Two split clamps hold the electronics housing of a small underwater vehicle. This piece is the upper half of a clamp.

- The housing is an anodised aluminium tube, 100 mm outside. Its coat must not be scratched, or salt water will attack it.
- The lower half is 20 mm thick along the tube. Its split face lies 0.5 mm below the tube's axis.
- It holds two M6 threads, 61 mm either side of the axis and centred 15.5 mm below it, in cross nuts 10 mm in diameter. The screws come from above, 55 mm long under the head, with washers 18 mm across and 1.6 mm thick, and are set to 1.5 N m.
- The housing weighs about 2 kg and must stay put in any attitude while the vehicle is carried.
- It must lift off upward once the screws are out.
- Two per vehicle, 120 a year, for fresh and salt water.

The clamp must grip an anodised tube without marking it, so the cap is acetal, which is softer than the coat and doesn't corrode. At 120 a year it is milled from 20 mm plate, to match the lower half.

The arch has a 100 mm bore and a 7 mm wall. It stops 0.5 mm above the axis, so 1 mm stays open between the halves and the screws pull on the tube instead of closing the split.

At 1.5 N m an M6 screw pulls about 1,250 N. Under an 18 mm washer that is some 6 MPa on the plastic. Two such screws hold a 2 kg housing with plenty to spare.

The ears rise 32 mm above the axis. With the washer on top, a 55 mm screw reaches 21.4 mm below the axis, just past the far side of the cross nut. A 6 mm fillet joins ear and arch and ends short of the washer.

The part in CadQuery (millimetres):

```python
"""Cradle cap."""

import cadquery as cq

CLEAR = {1.6: 1.8, 2: 2.4, 3: 3.4, 4: 4.5, 5: 5.5, 6: 6.6, 10: 10.5}
CRADLE_T = 20
CLAMP_GAP, CLAMP_WALL, CLAMP_EAR, CLAMP_EAR_H = 0.5, 7, 22, 32
TUBE_D = 100


def pair(middle, apart):
    return [middle - apart / 2, middle + apart / 2]


CLAMP_SEATS = [(0, x) for x in pair(0, TUBE_D + CLAMP_EAR)]

ear = CLAMP_EAR_H
outer_r = TUBE_D / 2 + CLAMP_WALL
width = TUBE_D + 2 * CLAMP_EAR

ears = cq.Workplane("XY").box(width, 2 * ear, CRADLE_T).edges("|Z").fillet(1.5)
upper_half = (
    cq.Workplane("XY")
    .box(2 * width, width, 2 * CRADLE_T, centered=(True, False, True))
    .translate((0, CLAMP_GAP, 0))
)

cap = (
    cq.Workplane("XY")
    .circle(outer_r)
    .extrude(CRADLE_T / 2, both=True)
    .union(ears)
    .edges("|Z")
    .edges(cq.selectors.BoxSelector((-outer_r, ear - 0.1, -CRADLE_T), (outer_r, ear + 0.1, CRADLE_T)))
    .fillet(6)
    .cut(cq.Workplane("XY").circle(TUBE_D / 2).extrude(CRADLE_T, both=True))
    .intersect(upper_half)
    .copyWorkplane(cq.Workplane("ZX", origin=(0, ear, 0)))
    .pushPoints(CLAMP_SEATS)
    .hole(CLEAR[6])
)

result = cap
```
